- A canvas stands on this piece, which slides up and down an easel's mast on a carrier block.
- Datum: the mast's front face, the mast's middle, and the surface that the canvas stands on.
- The block gives a ledge 120 wide and 25 deep, 20 mm below the surface. Behind it, two cheeks 14 thick rise at the datum face, each with a hole for a 4 x 40 wood screw from behind, 44 each side of the middle and 14 below the surface.
- Two uprights pass 1 mm behind the datum face, out to 289 each side.
- A thumb screw under the ledge reaches 45 mm forward.
- Canvases are up to 38 deep. Load: 100 N, at worst all on one end.
- The easel goes through 760 mm doorways.
- Heated rooms; 300 a year.

The worst load is 100 N on one end. I make the shelf 660 long, which leaves 50 mm at each side of a doorway, so the end stands 270 mm beyond the block. That gives 27 N m. A board 60 deep and 20 thick, with its front edges rounded, has a section modulus of about 3,900 mm³: 7 N/mm², which mahogany carries with plenty in hand.

The 20 mm thickness also fills the ledge exactly. The 60 mm depth leaves 22 in front of the deepest canvas and covers the thumb screw by 15.

The back stays straight and square, because it seats against the cheeks and runs 1 mm in front of the uprights. The front and end edges have a 6 mm radius and the front corners 10, where hands and sleeves pass.

Two pilot holes, 27 deep, take the screws from behind, so none show from the front. The shelf is routed from planed board.

The model, in FreeCAD:

```python
"""Shelf."""

import FreeCAD as App
import Part
from FreeCAD import Vector

SIDES = -1, 1
SCREW = (4, 40)
PILOT = 0.7  # of a wood screw's diameter
CHEEK_T = 14
BOARD_SCREW_X = 44
BOARD_SCREW_Z = -14
BOARD_T, BOARD_CORNER_R, BOARD_EASE = 20, 10, 6
SHELF_L = 660
SHELF_D = 60


def pilot_hole(screw, grip):
    """For a wood screw that comes through `grip` of another piece."""
    return round(PILOT * screw[0], 1), screw[1] - grip + 1


board = Part.makeBox(
    SHELF_L, SHELF_D, BOARD_T, Vector(-SHELF_L / 2, -SHELF_D, -BOARD_T)
)
corners = [
    e for e in board.Edges if e.BoundBox.ZLength > 1 and e.BoundBox.YMax < -1
]
board = board.makeFillet(BOARD_CORNER_R, corners)
rims = [
    e for e in board.Edges if e.BoundBox.ZLength < 1 and e.BoundBox.YMin < -1
]
board = board.makeFillet(BOARD_EASE, rims)

diameter, depth = pilot_hole(SCREW, CHEEK_T)
holes = [
    Part.makeCylinder(
        diameter / 2,
        depth,
        Vector(side * BOARD_SCREW_X, 0, BOARD_SCREW_Z),
        Vector(0, -1, 0),
    )
    for side in SIDES
]

result = board.cut(holes)
Part.show(result)
```
